Inside a robot's wrist, torque must pass from a strain-wave gear's thin cup to the tool flange, through a crossed roller bearing. The datum is the bearing's upper face. The bearing is 10 mm wide with a 35 mm bore, and its inner ring is 46 mm across. The cup's floor lies 3.7 mm above, with a 16 mm centring hole and eight 5.5 mm holes on a 24 mm circle. The flange's flat end lies against the bearing's lower face; it has eight matching M5 threads and a centring stub, 14 mm across and 3 mm high. Peak torque is 56 N m in both directions. The bearing's inner ring must be held without play. One per robot, 300 a year, running in grease.

Eight screws run from cup to flange, so the hub can be a clamped distance piece that needs no thread or key. Each M5 of class 12.9 at 9 N m pulls with about 9 kN; on faces degreased before assembly, friction then holds 8 × 9 kN × 0.15 × 12 mm = 130 N m, over twice the peak.

The body fills the bearing's 35 mm bore, and a 42 mm collar rests on the inner ring alone. The body ends 0.15 mm short of the ring's lower face, so the screws squeeze the ring between collar and flange. A 16 mm spigot centres the cup, and a 14 mm recess takes the flange's stub.

The holes leave only 2.75 mm of wall to the bearing seat, which is why I choose 42CrMo4. Seat, spigot and recess are turned, as their concentricity decides how true the gear runs.

CAD program (CadQuery, mm):

```python
"""Output hub, about z, with the cup's side up. The bearing's upper face, the datum, lies at z = -52."""

import cadquery as cq

CLEARANCE = {3: 3.4, 4: 4.5, 5: 5.5, 6: 6.6, 8: 9, 10: 11, 12: 13.5}

J4_BEARING_Z = -52
CUP_Z = -48.3
CUP_PCD = 24
J4_BEARING = (35, 60, 10)
J4_NECK = 42
RING_NIP = 0.15

J4_RACE_Z = J4_BEARING_Z - J4_BEARING[2]
HUB_PILOT = 14

result = (
    cq.Workplane("XY", origin=(0, 0, J4_RACE_Z + RING_NIP))
    .circle(J4_BEARING[0] / 2)
    .extrude(J4_BEARING[2] - RING_NIP)
    .faces(">Z").workplane()
    .circle(J4_NECK / 2)
    .extrude(CUP_Z - J4_BEARING_Z)
    .faces(">Z").workplane()
    .circle(7.99)
    .extrude(2.5)
    .faces(">Z").edges().chamfer(0.3)
    .faces(">Z").workplane()
    .hole(2 * 5)
    .faces("<Z").workplane()
    .hole(HUB_PILOT, 4 - RING_NIP)
    .faces("<Z").edges().chamfer(0.3)
    .copyWorkplane(cq.Workplane("XY", origin=(0, 0, CUP_Z)))
    .polarArray(CUP_PCD / 2, 0, 360, 8)
    .hole(CLEARANCE[5])
)
```
